Operators of our cart need their switches on one removable panel at the left end of a control box, wired on the bench.

It carries seven 22 mm devices: emergency stop (40 mm mushroom), key, selector, reset, lamp, pendant socket and aerial (46 mm). Then come three round units, isolator, charge meter and 230 V inlet, with 52 mm bodies. Their flanges, 82 x 64 mm, are held at two points 68 mm apart, and no screw may pierce the box's seal.

Datum: mid-height of the box, at the line where the neighbouring door begins. Leftwards, the box front ends at 330 mm; up and down at 136 mm. M5 threads sit at 15 and 315 mm (80 mm up and down) and at 180 mm (128 mm up and down). The sealing foam leaves free 35 to 297 mm leftwards and 116 mm up and down. Behind it the box is open from 30 to 293 mm leftwards and 112 mm up and down. Allow a 300 N palm push. 60 a year.

Everything has to fit a field of 258 x 224 mm, clear of both foam and box walls, so I set three rows. The large units go at the bottom, 86 mm apart, which leaves 4 mm between flanges. Key, lamp, selector and pendant socket follow 60 mm apart. The emergency stop sits at the top between reset and aerial, where a palm finds it.

The plate is 328 x 272 mm, 2 mm short of the door. It is DC01, 3 mm thick: a 300 N push across the 224 mm opening gives about 50 MPa through the row of four holes.

Device holes are 22.4 mm, those for the large units 52.5 mm. Six 4.2 mm holes take M4 studs welded in from behind, so the flanges are held without open screw holes. A 6.2 mm hole takes an earth stud, since mains voltage enters here.

The holes are laser-cut, except those for the studs, which are drilled.

The model, in OpenSCAD:

```openscad
/*
Switch panel. Carries all switches and sockets. It is fitted and wired on the bench, and screwed on like the door.

The origin is the middle of the whole box front, on the panel's outer face. The door begins at x = -395; leftwards is -x, and y is up.
*/

$fn = 96;
eps = 0.01;

SHEET_T = 3;
SEAM_GAP = 2;
SCREW_EDGE = 15;
STUD_HOLE = [[4, 4.2], [6, 6.2]];
BOX = [1380, 224, 140];
BOX_BRIM = 35;
BOX_LIP = 24;
BOX_FRONT = [BOX[0] + 2 * BOX_BRIM, BOX[1] + 2 * BOX_LIP];
SWITCH_PANEL_L = 330;
DOOR = [BOX_FRONT[0] - SWITCH_PANEL_L, BOX_FRONT[1]];
SWITCH_PANEL = [SWITCH_PANEL_L - SEAM_GAP, BOX_FRONT[1]];
SWITCH_PANEL_AT = [-(DOOR[0] + SEAM_GAP) / 2, 0];
JAMB_X = SWITCH_PANEL_L - BOX_FRONT[0] / 2;
LIP_SCREW_XS = [-575, -345, -115, 115, 345, 575];
LIP_SCREW_RISE = 16;
BRIM_SCREW_PITCH = 160;
BUTTON_HOLE = 22.4;
INSERT_D = 52;
INSERT_PITCH = 68;
PANEL_COLUMNS = [-473, -559, -645];
ISOLATOR_AT = [PANEL_COLUMNS[0], -62];
METER_AT = [PANEL_COLUMNS[1], -62];
INLET_AT = [PANEL_COLUMNS[2], -62];
KEY_AT = [-469, 8];
PILOT_AT = [-529, 8];
SELECTOR_AT = [-589, 8];
PENDANT_AT = [-649, 8];
RESET_AT = [PANEL_COLUMNS[0], 72];
PANEL_STOP_AT = [PANEL_COLUMNS[1], 72];
AERIAL_AT = [PANEL_COLUMNS[2], 72];
PANEL_EARTH_AT = [-602, 45];
CLEARANCE = [[3, 3.2], [4, 4.5], [5, 6], [6, 6.6], [8, 9], [10, 11], [12, 13.5], [16, 17.5]];

function corners(across, up) = [for (i = [-1, 1], j = [-1, 1]) [i * across / 2, j * up / 2]];

function pair(pitch, y = 0) = [[-pitch / 2, y], [pitch / 2, y]];

function shifted(points, centres) = [for (c = centres, p = points) p + c];

BRIM_SCREWS = corners(BOX_FRONT[0] - 2 * SCREW_EDGE, BRIM_SCREW_PITCH);
JAMB_SCREWS = shifted(corners(2 * SCREW_EDGE, BRIM_SCREW_PITCH), [[JAMB_X, 0]]);
LIP_SCREWS = [for (way = [1, -1], x = LIP_SCREW_XS) [x, way * (BOX[1] / 2 + LIP_SCREW_RISE)]];
FRONT_SCREWS = concat(JAMB_SCREWS, BRIM_SCREWS, LIP_SCREWS);
PANEL_SCREWS = [for (p = FRONT_SCREWS) if (p[0] < JAMB_X) p];
PANEL_BUTTONS = [KEY_AT, PANEL_STOP_AT, RESET_AT, SELECTOR_AT, PILOT_AT, PENDANT_AT, AERIAL_AT];
PANEL_INSERTS = [ISOLATOR_AT, METER_AT, INLET_AT];
INSERT_STUDS = shifted(pair(INSERT_PITCH), PANEL_INSERTS);

// A rectangular boss or pocket between two heights.
module block(size, z0, z1, at = [0, 0], radius = 0) {
    translate([at[0], at[1], z0])
        linear_extrude(z1 - z0)
            offset(r = radius)
                offset(delta = -radius)
                    square(size, center = true);
}

// Through holes along z.
module holes(points, d) {
    for (p = points)
        translate([p[0], p[1], -SHEET_T - eps])
            cylinder(d = d, h = SHEET_T + 2 * eps);
}

difference() {
    block(SWITCH_PANEL, -SHEET_T, 0, at = SWITCH_PANEL_AT, radius = 6);
    holes(PANEL_SCREWS, lookup(5, CLEARANCE));
    holes([PANEL_EARTH_AT], lookup(6, STUD_HOLE));
    holes(PANEL_BUTTONS, BUTTON_HOLE); // IEC 60947-5-1, 22 mm
    holes(PANEL_INSERTS, INSERT_D + 0.5);
    holes(INSERT_STUDS, lookup(4, STUD_HOLE));
}
```
